A bicycle's sprockets slide onto this sleeve, which drives the wheel through three pawls at up to 200 N m and runs free when the rider coasts. From the end face of the wheel's shell, the sprockets need a stop at 5 mm, then a 35 mm seat with nine splines, one narrow, 34.6 mm outside and 32.4 mm at the root, and a lockring thread of 30.5 mm x 24 per inch, 5.5 mm deep. Two rows of twenty-five 3.175 mm balls run on a 26.1 mm circle at 5 and 18 mm. Between them the pawl tips rise to 13.4 mm radius, at 120 degree spacing, and must all catch within 25 degrees. A 28.4 mm cup reaches out to 30.8 mm, with a 29.5 mm dust cap pressed in beyond it. A shell skirt of 33.5 mm bore covers the first 2 mm, and a rubber lip wipes a 29.4 mm bore at 1.3 mm. Outdoor use; 200,000 a year.

With 32.4 mm fixed outside and balls inside, wall is scarce: 1.5 mm over the ball tracks and 2.7 mm over the ratchet roots. That calls for case-hardened 16MnCr5, cold formed, turned, broached, and ground on both tracks, with a phosphate finish. Three pawls at even spacing catch together only if the tooth count divides by three, and 18 teeth give 20 degrees. The driving faces lean by 2.6 degrees round the axis so that they lie flat on the pawls' square tips. The ratchet is 24.8 mm at the tips and 27 mm at the roots, smaller than the bores at both ends, so one broach runs right through. A 28.8 mm ledge at 31.1 mm stops the dust cap 0.3 mm clear of the cup. Up to 2.5 mm from the shell it is plain at 32.4 mm, so it turns inside the skirt with 0.55 mm all round.

CAD program (CadQuery, mm):

```python
"""Outer body."""

from math import copysign, cos, radians, sin, sqrt, tan
import cadquery as cq

WIDTH = 135
LOCKNUT_T = 4
WASHER_T = 1
CONE_BACK = 14
SMALL_BALL = 3.175
SMALL_RACE = 1.75
BALL_PLAY = 0.01
CUP_RIM = 2.8
SEAT_D = 29.4
SMALL_SHIFT = (SMALL_RACE - SMALL_BALL / 2 - BALL_PLAY) / sqrt(2)
SMALL_BALL_R = SEAT_D / 2 - SMALL_RACE + SMALL_SHIFT
RIGHT_BALLS = WIDTH - LOCKNUT_T - WASHER_T - CONE_BACK
SHELL_END = 88
SPLINES, SPLINE_D, SPLINE_ROOT, SPLINE_W, INDEX_W = 9, 34.6, 32.4, 5.9, 3.9  # standard 8 to 10 speed cassette spline
SHOULDER, CASSETTE_L, SPLINE_L = 5, 35, 34  # the plain end is the standard relief for an 11 tooth sprocket
STOP_D, STOP_FROM, INDEX_SPLINE, BODY_GAP, INNER_ROW, OUTER_ROW = 37, 2.5, 2, 0.4, 5, 18
LOCKRING_D = 30.5
LOCKRING_L = 5.5
LOCKRING_CORE, LEDGE_BORE, LEDGE_GAP, BORE_LEAD = 29.6, 28.8, 0.3, 0.3  # the dust cap passes the thread's crests and stops clear of the screw cup
TEETH, TOOTH_TIP, TOOTH_ROOT, TOOTH_FILLET = 18, 12.4, 13.5, 0.2  # radii
TOOTH_LAND, TOOTH_LEAN = 2, 2.6  # degrees round the axle; the driving face leans so that it lies square to the pawl
PAWL_REACH = 27
MAIN_ROW = RIGHT_BALLS - SHELL_END
BODY_END = SHOULDER + CASSETTE_L
CAP_LEDGE = MAIN_ROW + CUP_RIM + LEDGE_GAP


def polar(radius, angle, centre=(0, 0)):
    return centre[0] + radius * cos(radians(angle)), centre[1] + radius * sin(radians(angle))


def outline(corners, plane="XZ"):
    """A closed wire through corners; a third number is the radius of the arc that ends there, negative if anticlockwise."""
    path = cq.Workplane(plane).moveTo(*corners[0])
    for x, y, *radius in corners[1:]:
        path = path.radiusArc((x, y), radius[0]) if radius else path.lineTo(x, y)
    return path.close()


def blended(corners):
    """Rounds each corner whose third number is a fillet's radius."""
    path = []
    for k, (r, z, *radius) in enumerate(corners):
        if radius:
            u, v = ((cq.Vector(*corners[k + side][:2]) - cq.Vector(r, z)).normalized() for side in (-1, 1))
            back = radius[0] / tan(u.getAngle(v) / 2)
            path += [(r + back * u.x, z + back * u.y), (r + back * v.x, z + back * v.y, copysign(radius[0], u.cross(v).z))]
        else:
            path.append((r, z))
    return path


def raceway(centre, radius, start, end):
    """The two corners of a ball track, from angle start to angle end."""
    return [polar(radius, start, centre), (*polar(radius, end, centre), radius if end < start else -radius)]


BODY_TRACKS = [(SMALL_BALL_R - SMALL_SHIFT, z) for z in (INNER_ROW - SMALL_SHIFT, OUTER_ROW + SMALL_SHIFT)]
BODY_RACES = [raceway(BODY_TRACKS[0], SMALL_RACE, 0, 90), raceway(BODY_TRACKS[1], SMALL_RACE, -90, 0)]


def ratchet():
    """Steep faces that drive clockwise, seen from the cassette, and ramps between them."""
    tooth = [(TOOTH_ROOT, -2 * TOOTH_LAND), (TOOTH_ROOT, 0, TOOTH_FILLET), (TOOTH_TIP, TOOTH_LEAN), (TOOTH_TIP, TOOTH_LEAN + TOOTH_LAND)]
    return outline(blended([(*polar(r, PAWL_REACH + 360 * k / TEETH + a), *fillet_r) for k in range(TEETH) for r, a, *fillet_r in tooth]), "XY")


def splines():
    """The outer body's section, out to the cassette's stops, along its whole length."""
    section = cq.Workplane("XY").circle(SPLINE_ROOT / 2).extrude(BODY_END)
    for k in range(SPLINES):  # one narrow spline indexes the sprockets
        spline = (
            cq.Workplane("XY")
            .box(SPLINE_W, INDEX_W if k == INDEX_SPLINE else SPLINE_W, BODY_END, centered=(True, False, False))
            .translate((SPLINE_D / 2, -SPLINE_W / 2, 0))
            .rotate((0, 0, 0), (0, 0, 1), 360 * k / SPLINES)
        )
        section = section.union(spline)
    return section


SPLINE_END, THREAD_END = SHOULDER + SPLINE_L, BODY_END - LOCKRING_L
BODY_OUTSIDE = [(SPLINE_ROOT / 2, BODY_GAP), (SPLINE_ROOT / 2, STOP_FROM), (STOP_D / 2, STOP_FROM), (STOP_D / 2, SHOULDER), (SPLINE_D / 2, SHOULDER),
                (SPLINE_D / 2, SPLINE_END), (SPLINE_ROOT / 2, SPLINE_END), (SPLINE_ROOT / 2, BODY_END)]
SEAL_BORE = [(SEAT_D / 2 + BORE_LEAD / 2, BODY_GAP), (SEAT_D / 2, BODY_GAP + BORE_LEAD)]
CAP_SEAT = [(SEAT_D / 2, OUTER_ROW + SMALL_RACE / 2), (LEDGE_BORE / 2, OUTER_ROW + SMALL_BALL), (LEDGE_BORE / 2, CAP_LEDGE), (SEAT_D / 2, CAP_LEDGE),
            (SEAT_D / 2, THREAD_END - 2 * BORE_LEAD), (LOCKRING_CORE / 2, THREAD_END)]

inner, outer = BODY_RACES
inside = [*SEAL_BORE, *inner, (TOOTH_TIP, inner[1][1]), (TOOTH_TIP, outer[0][1]), *outer, *CAP_SEAT, (LOCKRING_D / 2, THREAD_END), (LOCKRING_D / 2, BODY_END)]
body = (
    outline(inside + BODY_OUTSIDE[::-1])
    .revolve(360, (0, 0, 0), (0, 1, 0))
    .intersect(splines())
    .cut(ratchet().extrude(OUTER_ROW))
)

result = body
```
